- Turns the steered drive wheel of a pallet truck through a ring gear.
- Ring gear: 110 teeth, module 2, 20° pressure angle, 22 mm wide, axis 132 mm from the pinion's.
- Datum: the motor shaft's 20 mm shoulder, level with the ring's upper face. The shaft below is 16 mm in diameter and 23.5 mm long.
- A 5 mm wide key stands 2 mm proud of the shaft over 19.5 mm.
- A washer of 24 mm and an M6 screw in the shaft's end must clamp the pinion against the shoulder.
- Torque at the pinion: 46 N m rated, 83 N m peak, both ways, at up to 50 rpm.
- Open to workshop air, greased.
- 150 a year.

The centres fix the size: 132 mm less the ring's 110 mm pitch radius leaves 22 mm, which is 22 teeth of module 2.

At 46 N m the tooth force is 2.1 kN. Over the ring's 22 mm width that bends the teeth at about 145 MPa, and at about 260 MPa at the peak. C45 carries this, and it turns and hobs well.

Its flanks would not last untreated. They press on the ring's at about 760 MPa at rated torque and 1020 MPa at the peak, and soft C45 endures about 550 MPa before it pits. So the teeth are induction-hardened to 50 to 55 HRC, which endure about 1100 MPa. This is done after hobbing, all round at once, so that the roots harden with the flanks. The ring's teeth see the same pressure, and its designer is asked to have them hardened to 50 to 55 HRC too.

The pinion is 24 mm long. It covers the ring's full face and stands 0.5 mm past the shaft's end, so the washer clamps the pinion and not the shaft. The teeth are 0.12 mm thinner at the pitch circle, for backlash.

The bore is 16 mm with a 5 mm keyway, 2.3 mm deep. Above it 9 mm remain to the tooth root. The key's flank sees 147 MPa at rated torque.

The model, in build123d:

```python
"""Steering pinion of C45, its teeth induction-hardened to 50 to 55 HRC. z = 0 is its lower end, on the washer; the shaft's shoulder is at z = 24."""

import math
from build123d import *

Z = Vector(0, 0, 1)
MODULE = 2
PINION_TEETH = 22
RING_W = 22
BACKLASH = 0.12


def polar(r, angle, centre=(0, 0)):
    return (centre[0] + r * math.cos(math.radians(angle)), centre[1] + r * math.sin(math.radians(angle)))


def rounded_edges(points, radii, closed):
    """Lines through the points, with an arc of the given radius at each corner."""
    stops = []
    for k, (p, r) in enumerate(zip(points, radii)):
        if not r:
            stops.append((p, None, p))
            continue
        a, b = (points[k - 1] - p).normalized(), (points[(k + 1) % len(points)] - p).normalized()
        half = math.acos(a.dot(b)) / 2
        stops.append((p + a * (r / math.tan(half)), p + (a + b).normalized() * (r / math.sin(half) - r), p + b * (r / math.tan(half))))
    edges = []
    for k, (start, middle, end) in enumerate(stops):
        if middle is not None:
            edges.append(Edge.make_three_point_arc(start, middle, end))
        onward = stops[(k + 1) % len(stops)][0]
        if (closed or k + 1 < len(stops)) and (onward - end).length > 1e-6:
            edges.append(Edge.make_line(end, onward))
    return edges


def shape(corners):
    """A face from corners (u, v) or (u, v, radius)."""
    if sum(a[0] * b[1] - b[0] * a[1] for a, b in zip(corners, [*corners[1:], corners[0]])) < 0:
        corners = corners[::-1]
    return Face(Wire(rounded_edges([Vector(*p[:2]) for p in corners], [p[2] if len(p) > 2 else 0 for p in corners], True)))


def rod(diameter, at, way, length, mode=Mode.ADD):
    add(Solid.make_cylinder(diameter / 2, length, Plane(origin=at, z_dir=way)), mode=mode)


def block(x0, x1, y0, y1, z0, z1, radius=0, mode=Mode.ADD):
    """A block whose upright edges may be rounded."""
    add(Solid.extrude(Pos(0, 0, z0) * shape([(x0, y0, radius), (x1, y0, radius), (x1, y1, radius), (x0, y1, radius)]), Z * (z1 - z0)), mode=mode)


def drill(diameter, at, way, depth):
    rod(diameter, at, way, depth, Mode.SUBTRACT)


def gear_outline(teeth, backlash):
    """Involute teeth of 20 degrees, one of them on the x axis."""
    pitch = MODULE * teeth / 2
    base, root, tip = pitch * math.cos(math.radians(20)), pitch - 1.25 * MODULE, pitch + MODULE
    involute = lambda r: math.degrees(math.tan(a := math.acos(min(base / r, 1))) - a)
    half = lambda r: 90 / teeth - math.degrees(backlash / 2 / pitch) + involute(pitch) - involute(r)
    low, edges = max(base, root), []
    for k in range(teeth):
        at = lambda r, side, n=k: polar(r, 360 * n / teeth + side * half(r))
        for side in (-1, 1):
            edges.append(Edge.make_three_point_arc(at(low, side), at(pitch, side), at(tip, side)))
            if low > root:
                edges.append(Edge.make_line(at(root, side), at(low, side)))
        edges += [Edge.make_line(at(tip, -1), at(tip, 1)), Edge.make_line(at(root, 1), at(root, -1, k + 1))]
    return Face(Wire(edges))


with BuildPart() as pinion:
    extrude(gear_outline(PINION_TEETH, BACKLASH), amount=RING_W + 2, dir=Z)
    drill(16, (0, 0, 0), Z, RING_W + 2)
    block(0, 10.3, -2.5, 2.5, 0, RING_W + 2, mode=Mode.SUBTRACT)  # DIN 6885 keyway, 5 wide

result = pinion.part
```
